- Carries a servo's drive to its horn. Datum: lower bearing's underside, z up.
- Bearings: 3 × 8 × 3 at z 0; 6 × 10 × 2.5 at z 10.4, inner ring 6.9 mm outside.
- Pinion: 12 teeth, module 0.4, 20°, shift +0.4, axis 8.4 mm away, z 5.4 to 8.1; ratio 2.5.
- Wheels of 12.51 mm on the pinion's axis: z 3.4 to 4.0 and 8.1 to 9.6.
- Stop ribs, from radius 5.2 outward, z 8.1 to 10.4: faces 1 mm beyond the lines at ±110°.
- Sealing ring, 0.5 mm section, z 12.9 to 13.5, pushed on over the top end.
- Horn: 25-tooth spline, 5.9 over tips; M2.6 screw; seats on the shaft's end, z 17.6.
- Angle sensor: sprung tab for a 1.2 mm slot, tip z 0.7, mounting collar up to z −1.3.
- Room: walls 6.5 mm from the axis.
- 0.745 N m, 99 N rod pull at z 19.1.
- 20,000 a year.

Gear, stop, spline and sensor drive have to share one angle, so they are one piece. The stop arm reaches 6.15 mm, past the tooth roots, where a hob would cut it away. Metal injection moulding forms arm, teeth, spline and slot together. The journals are then ground to 2.994 and 5.994 mm to slip into the bearings.

The ratio gives 30 teeth. A shift of −0.4 suits the pinion, and 0.2 mm root radii ease the stress in the moulded teeth.

The neck is 3.9 mm thick, which clears both neighbouring wheels by 0.195 mm. A 6.8 mm collar above it meets only the upper bearing's inner ring. The arm is 2 mm wide, so its sides meet the ribs flat.

The sealing ring must cross the spline unharmed. The teeth therefore rise from one 20° lead-in and run out on another. The slot is 1.2 mm wide and 2 mm deep, flared to find the tab.

The part in build123d (millimetres):

```python
"""Output gear. Origin: the shaft's lower end, 1 mm below the brief's datum. The levels SEAM, ..._Z and ..._TOP count from the servo's base, 13.3 mm below that datum. The neck stands on the lower bearing; the collar lies under the upper one."""

from math import acos, cos, degrees, pi, radians, sin, tan
from build123d import *

SEAM = 16.5
CEILING_Z = 23.7
LEAD_IN = 0.3
LAST_MODULE = 0.4
OUTPUT_TEETH = 30
LAST_SHIFT = 0.4
PRESSURE_ANGLE, BACKLASH = 20, 0.01  # off each tooth of the pinions
MOULDED_BACKLASH = 0.03
OUTPUT_D = LAST_MODULE * (OUTPUT_TEETH + 2 - 2 * LAST_SHIFT)
OUTPUT_ROOT_R = 0.2  # at the roots of the output's moulded teeth
GAP = 0.2
WHEEL_GAP = 0.3
FIRST_T = 0.6
SECOND_T = 0.8
OUTPUT_T = 2.4
FIRST_Z = SEAM + GAP
SECOND_Z = FIRST_Z + FIRST_T + WHEEL_GAP
OUTPUT_Z = SECOND_Z + SECOND_T + WHEEL_GAP
UPPER_BEARING, LOWER_BEARING = (6, 10, 2.5, 0.45), (3, 8, 3, 0.65)
LOWER_BEARING_Z = SEAM - GAP - LOWER_BEARING[2]
JOURNAL_PLAY, END_FLOAT = 0.006, 0.2  # the ground shaft slips into both inner rings; its end stack strays by 0.1
LOWER_JOURNAL_D, UPPER_JOURNAL_D = LOWER_BEARING[0] - JOURNAL_PLAY, UPPER_BEARING[0] - JOURNAL_PLAY
NECK_Z = LOWER_BEARING_Z + LOWER_BEARING[2]
NECK_D, COLLAR_D, COLLAR_T = 3.9, 6.8, 0.4  # the neck clears the first and the third wheel
COLLAR_Z, SHAFT_Z, SHAFT_TOP = CEILING_Z - END_FLOAT, LOWER_BEARING_Z - 1.0, 30.9
SPLINE_TEETH, SPLINE_D, SPLINE_ROOT, SPLINE_L = 25, 5.9, 5.4, 3.0  # the 25T standard servo spline
RING_LEAD, RING_LEAD_D, RING_LEAD_R = 20, 5.2, 0.5
SLOT_W, SLOT_H = 1.2, 2.0  # across the shaft's lower end, for the potentiometer's tab
ARM_L = 6.15
ARM_W = 2.0
ARM_TOP = COLLAR_Z - 0.15
HORN_SCREW_D = 2.6
TAP_DRILL, TAP_L, TAP_DRILL_L = 2.15, 4.8, 5.8
BELOW = (Align.CENTER, Align.CENTER, Align.MAX)


def level(z):
    return Plane.XY.offset(z)


def polar(r, angle):
    return r * cos(radians(angle)), r * sin(radians(angle))


def gear_outline(module, teeth, shift, tip_d, root_d=None, backlash=BACKLASH):
    """Involute spur teeth, the first of them on +x."""
    alpha, pitch_r = radians(PRESSURE_ANGLE), module * teeth / 2
    base_r, tip_r = pitch_r * cos(alpha), tip_d / 2
    root_r = root_d / 2 if root_d else pitch_r - module * (1.25 - shift)
    foot_r = max(base_r, root_r)
    thickness = module * (pi / 2 + 2 * shift * tan(alpha)) - backlash

    def half_angle(r):
        roll = acos(min(1, base_r / r))
        return degrees(thickness / (2 * pitch_r) + tan(alpha) - alpha - tan(roll) + roll)

    radii, pitch = (foot_r, (foot_r + tip_r) / 2, tip_r), 360 / teeth
    rising = [polar(r, -half_angle(r)) for r in radii]
    falling = [polar(r, half_angle(r)) for r in reversed(radii)]
    start, end = half_angle(foot_r), pitch - half_angle(foot_r)
    with BuildSketch(mode=Mode.PRIVATE) as outline:
        with BuildLine(mode=Mode.PRIVATE) as tooth:
            ThreePointArc(*rising)
            ThreePointArc(rising[-1], (tip_r, 0), falling[0])
            ThreePointArc(*falling)
            ThreePointArc(polar(root_r, start), polar(root_r, pitch / 2), polar(root_r, end))
            if foot_r > root_r:
                Line(polar(foot_r, start), polar(root_r, start))
                Line(polar(root_r, end), polar(foot_r, end))
        make_face([edge.rotate(Axis.Z, k * pitch) for k in range(teeth) for edge in tooth.edges()])
    return outline.sketch


def spline_outline():
    """The output's serration, the first tooth on +x."""
    pitch = 360 / SPLINE_TEETH
    tooth = ((SPLINE_ROOT, -0.38), (SPLINE_D, -0.12), (SPLINE_D, 0.12), (SPLINE_ROOT, 0.38))
    with BuildSketch(mode=Mode.PRIVATE) as outline:
        Polygon(*[polar(d / 2, (k + part) * pitch) for k in range(SPLINE_TEETH) for d, part in tooth], align=None)
    return outline.sketch


def ring_lead(small_d, large_d):
    """The length in which a lead-in of the shaft ring widens from one diameter to the other."""
    return (large_d - small_d) / 2 / tan(radians(RING_LEAD))


def splined_end():
    """The end of the output shaft. Its teeth rise from one lead-in and run out on the journal's, so the shaft ring meets no step. Origin: its top face."""
    length = SPLINE_L + ring_lead(SPLINE_ROOT, UPPER_JOURNAL_D)
    with BuildPart(mode=Mode.PRIVATE) as end:
        extrude(spline_outline(), -length)
        Cone(RING_LEAD_D / 2 + length * tan(radians(RING_LEAD)), RING_LEAD_D / 2, length, align=BELOW, mode=Mode.INTERSECT)
    return end.part


def drive_slot():
    """Across the shaft's lower end, along x, with a lead-in that finds the potentiometer's tab."""
    side = [(SLOT_W / 2 + LEAD_IN, 0), (SLOT_W / 2, LEAD_IN), (SLOT_W / 2, SLOT_H)]
    with BuildPart(mode=Mode.PRIVATE) as slot:
        with BuildSketch(Plane.YZ):
            Polygon(*side, *[(-y, z) for y, z in reversed(side)], align=None)
        extrude(amount=NECK_D, both=True)
    return slot.part


def output_wheel():
    """The output's teeth, with the stop arm that stands on them along +x."""
    with BuildPart(mode=Mode.PRIVATE) as wheel:
        with BuildSketch(level(OUTPUT_Z - SHAFT_Z)) as teeth:
            add(gear_outline(LAST_MODULE, OUTPUT_TEETH, -LAST_SHIFT, OUTPUT_D, backlash=MOULDED_BACKLASH))
            fillet(teeth.vertices().sort_by_distance((0, 0, 0))[:2 * OUTPUT_TEETH], OUTPUT_ROOT_R)
        extrude(amount=OUTPUT_T)
        with BuildSketch(level(ARM_TOP - SHAFT_Z)):
            Rectangle(ARM_L, ARM_W, align=(Align.MIN, Align.CENTER))
        extrude(amount=OUTPUT_Z + OUTPUT_T - ARM_TOP)
    return wheel.part


shoulder, collar, top = (z - SHAFT_Z for z in (NECK_Z, COLLAR_Z, SHAFT_TOP))
lower_r, upper_r = LOWER_JOURNAL_D / 2, UPPER_JOURNAL_D / 2
journal_end = top - SPLINE_L - ring_lead(SPLINE_ROOT, UPPER_JOURNAL_D)
lead_start = journal_end + ring_lead(RING_LEAD_D, UPPER_JOURNAL_D)
with BuildPart() as output:
    add(output_wheel())
    with BuildSketch(Plane.XZ) as shaft:
        Polygon((0, 0), (lower_r - LEAD_IN / 2, 0), (lower_r, LEAD_IN), (lower_r, shoulder), (NECK_D / 2, shoulder),
                (NECK_D / 2, collar - COLLAR_T), (COLLAR_D / 2, collar - COLLAR_T), (COLLAR_D / 2, collar), (upper_r, collar),
                (upper_r, journal_end), (RING_LEAD_D / 2, lead_start), (0, lead_start), align=None)
        fillet(shaft.vertices().sort_by_distance((upper_r, journal_end))[0], RING_LEAD_R)
    revolve(axis=Axis.Z)
    with Locations((0, 0, top)):
        add(splined_end())
    add(drive_slot(), mode=Mode.SUBTRACT)
    # Thread for the horn screw
    with Locations((0, 0, top)):
        Cylinder(HORN_SCREW_D / 2, TAP_L, align=BELOW, mode=Mode.SUBTRACT)
        Cylinder(TAP_DRILL / 2, TAP_DRILL_L, align=BELOW, mode=Mode.SUBTRACT)

result = output.part
```
